We need the bottom and side skin of a small three-armed float for a fish tank, 100 a year. Heights are from its underside, z = 0.

- A deck lid closes it, with its underside at z = 37.1. The lid's skirt hangs outside your part down to z = 32.5. Its inner faces lie 61.6 mm from each arm's centre line, 339.1 mm from the centre at the arm tips, and 107.4 mm from the centre on the three hub faces between the arms.
- The arms point to 90°, 210° and 330°.
- The skirt is bonded to your part. Either skin may come out 0.5 percent off size.
- A 68 mm tube passes through the centre and is bonded in.
- A foam block fills the inside and carries the loads.

The float bears 2.2 kg plus 12 N of downward thrust. It lives outdoors, in fresh or brackish water, at 0 to 45 °C.

The foam carries the load, so this part only has to keep water and knocks off it. ASA stands sunlight and forms well, and at 100 a year one vacuum-forming tool is enough. The sheet is drawn into a hollow tool, so the sides lean 1.5° to release, and corners and bottom edges have a 4 mm radius. The wall is 1 mm, formed from 2 mm sheet.

The rim is 36.9 mm high, 0.2 mm short of the deck, so that it beds in adhesive and does not hold the deck up. At the rim the arms are 120.8 mm wide, which leaves 1.2 mm to the skirt on each side.

The tips end at 335.1 mm and leave 4 mm. Half a percent is 1.7 mm there, so a large hull under a small lid needs 3.4 mm. A gap of 2.4 mm would cover one skin at its limit, but not both at opposite limits, and the lid would foul the tips by 1 mm. The foam block's designer is asked to end its arms at 330.6 mm, which leaves 2.5 mm inside the leaning wall for a hull that comes out small. The centre hole is 68.2 mm, a close fit, so that the tube centres the hull.

CAD program (build123d, mm):

```python
"""Hull. Bottom and edge skin in one piece."""

import math
from build123d import *

ARM_ANGLES = (90, 210, 330)
TIP_R = 340
ARM_W = 125  # also the side of the hexagonal hub
HUB_APOTHEM = ARM_W / 2 / math.tan(math.radians(30))
FLOAT_H = 38
DECK_T = 0.9  # formed from 1 mm sheet
LAP_GAP, TIP_GAP = 1.2, 4  # adhesive between skirt and hull, along the arms and at their tips: each formed skin may be 0.5% out
RIM_GAP = 0.2  # the hull's rim is bedded in that adhesive under the deck
HULL_H, HULL_INSET, HULL_TIP_R = FLOAT_H - DECK_T - RIM_GAP, DECK_T + LAP_GAP, TIP_R - TIP_GAP + LAP_GAP
HULL_WALL = 1  # formed from 2 mm sheet; a floor up to 1.8 thick only lifts the foam and the deck on it, whose skirt still laps the rim
HULL_DRAFT = 1.5
CORNER_R = 4
BOND_PLAY = 0.2
WELL_D = 68


def turned(x, y, angle):
    a = math.radians(angle)
    return x * math.cos(a) - y * math.sin(a), x * math.sin(a) + y * math.cos(a)


def star(inset=0, corner=0, tip=TIP_R):
    """The float's outline: three square-ended arms on a hexagon."""
    arm = ((HUB_APOTHEM, -1), (tip, -1), (tip, 1), (HUB_APOTHEM, 1))
    with BuildSketch() as outline:
        Polygon(*[turned(r, side * ARM_W / 2, a) for a in ARM_ANGLES for r, side in arm], align=None)
        if inset:
            offset(amount=-inset, kind=Kind.INTERSECTION)
        if corner:
            fillet(outline.vertices(), corner)
    return outline.sketch


def hull_body(height=HULL_H):
    """The hull's outside; the deck's skirt goes over it with room to spare."""
    with BuildPart() as body:
        extrude(star(HULL_INSET, tip=HULL_TIP_R), height)
        draft(body.faces().filter_by(Axis.Z, reverse=True), Plane.XY.offset(HULL_H), -HULL_DRAFT)
        fillet(body.edges().filter_by(lambda e: e.center().Z < height - 1), CORNER_R)
    return body.part


outside = hull_body()
with BuildPart() as hull:
    add(outside)
    offset(amount=-HULL_WALL, openings=hull.faces().sort_by(Axis.Z)[-1])
    Hole((WELL_D + BOND_PLAY) / 2)

result = hull.part
```
